In an electric outboard this part carries the leg and lets it steer. It turns in two plastic bushes, 44.3 mm bore and 25 mm long, at the ends of a housing 220 mm high; their flanges, 58 mm across, add 3 mm at top and bottom. A retaining ring 12 mm high follows underneath. A shaft tube of 35 mm slides inside, with a lengthwise groove 5.8 mm wide; an M10 knob screw locks its height and two M8 dog-point screws run in the groove. An 8 mm pin stands 8 mm out of the housing's top, 36 mm from the axis, and must limit steering to 60° each way. The propeller pushes 500 N, 555 mm below the part's lower end. Splash water; 30 a year.

Everything here is round about one axis, so I turn it from 6061-T6 billet and anodise it against wear and splash. The lower barrel is 44 mm with a 35.5 mm bore, and at 238.2 mm it passes housing, flanges and ring with 0.2 mm of play. The tube bears at its two ends: about 1,000 N at the top bends it by 55 Nm at the upper bush, which is 11 MPa.

A 90 mm flange, 5 mm thick, rests on the upper bush. An arc slot 9.6 mm wide is milled through it at 36 mm radius, and its ends meet the pin at 60° each way.

Above the flange is a hub of 60 mm. Its 12 mm wall gives real thread to the M10 knob screw and, a quarter turn round, to the two M8 screws 16 mm apart. A barrel wall of 4.25 mm could not hold them.

CAD program (CadQuery, mm):

```python
"""Steering sleeve."""

from math import cos, degrees, radians, sin
import cadquery as cq

SWIVEL_TOP = 20
SWIVEL_FOOT = -200
KNOB_D = 10
STEER_LOCK = 60
STEER_PIN_R = 36
STEER_PIN_D = 8
SWIVEL_H = SWIVEL_TOP - SWIVEL_FOOT
BUSH_T = 3
SLEEVE_D, SLEEVE_FLANGE, SLEEVE_FLANGE_T, HUB_D, HUB_H, SLOT_W = 44, 90, 5, 60, 40, 9.6
RING_H = 12
Z_DEPTH_SCREW = 26
SLEEVE_L = SWIVEL_H + 2 * BUSH_T + RING_H + 0.2
TUBE_D = 35
TUBE_PLAY = 0.5
KEY_SCREW_ZS = (14, 30)

SLOT_TURN = STEER_LOCK - degrees((SLOT_W - STEER_PIN_D) / 2 / STEER_PIN_R)


def stop_slot():
    inner, outer = STEER_PIN_R - SLOT_W / 2, STEER_PIN_R + SLOT_W / 2
    c, s = cos(radians(SLOT_TURN)), sin(radians(SLOT_TURN))
    return (
        cq.Workplane("XY")
        .moveTo(inner * c, -inner * s)
        .threePointArc((inner, 0), (inner * c, inner * s))
        .tangentArcPoint((outer * c, outer * s), relative=False)
        .threePointArc((outer, 0), (outer * c, -outer * s))
        .tangentArcPoint((inner * c, -inner * s), relative=False)
        .close()
        .extrude(SLEEVE_FLANGE_T)
    )


flange = (
    cq.Workplane("XY")
    .circle(SLEEVE_FLANGE / 2)
    .extrude(SLEEVE_FLANGE_T)
    .edges("%CIRCLE")
    .chamfer(0.5)
)

sleeve = (
    cq.Workplane("XY")
    .circle(SLEEVE_D / 2)
    .extrude(-SLEEVE_L)
    .faces(">Z")
    .workplane(origin=(0, 0, 0))
    .circle(HUB_D / 2)
    .extrude(HUB_H)
    .union(flange)
    .faces(">Z")
    .workplane(origin=(0, 0, 0))
    .hole(TUBE_D + TUBE_PLAY)
    .faces("<Z or >Z")
    .edges()
    .chamfer(1)
)

depth_screw = cq.Workplane("YZ").center(0, Z_DEPTH_SCREW).circle(KNOB_D / 2).extrude(-HUB_D / 2)  # M10
key_screws = (
    cq.Workplane("XZ")
    .pushPoints([(0, z) for z in KEY_SCREW_ZS])
    .circle(4)
    .extrude(-HUB_D / 2)
)  # M8

result = sleeve.cut(depth_screw).cut(stop_slot()).cut(key_screws)
```
